Beside a gate in the fence round a wafer-handling robot, the lower field must keep people out and still let them see in; there is one such field in a line, so 60 infills a year. Four aluminium profiles frame a clear opening of 1,180 × 825 mm, and each has a slot 12.5 deep with a mouth 6.2 wide facing inward along its middle, two of the profiles being put on after the infill. People may stumble against it, and the hall is air-conditioned at about 22 °C.

Polycarbonate bends under a blow where glass or acrylic would break. A 6 mm sheet fits the 6.2 slot without a gasket, and a router cuts it to a plain rectangle with no holes, since the slots hold it on all four sides.

From slot floor to slot floor the frame measures 1,205 × 850. I make the pane 1,204.4 × 849.4, which leaves 0.3 at each edge. Polycarbonate grows more than aluminium, by about 1,204 × 42e-6 = 0.05 mm for each degree, so the 0.6 in all covers some 12 °C. That is enough in this hall.

About 12 mm of each edge then lies in its slot. If a push bowed the pane by 50 across its height, the two long edges would draw in by 8/3 × 50² / 849 = 8 mm together, and it would still be held.

CAD program (OpenSCAD, mm):

```openscad
// Lower pane.

$fn = 96;

FENCE_PANEL = 1895;
FENCE_BAR = 40;
FENCE_RAIL_Z = 178;
HIGH_RAIL_Z = 1043;
GATE_POST_X = 655;
PROFILE_CORE = 7.5;
PANE_THICK = 6;
PANE_PLAY = 0.3;
PANE_X = [GATE_POST_X, FENCE_PANEL - FENCE_BAR / 2];

module rounded(w, h, r) {
    offset(r = r)
        square([w - 2 * r, h - 2 * r], center = true);
}

// A flat blank on z = 0.
module plate(w, h, t, r = 2) {
    linear_extrude(height = t)
        rounded(w, h, r);
}

// Between the axes of four profiles, about its middle.
module fence_pane(xs, zs) {
    gap = 2 * (PROFILE_CORE + PANE_PLAY);
    plate(xs[1] - xs[0] - gap, zs[1] - zs[0] - gap, PANE_THICK);
}

fence_pane(PANE_X, [FENCE_RAIL_Z, HIGH_RAIL_Z]);
```
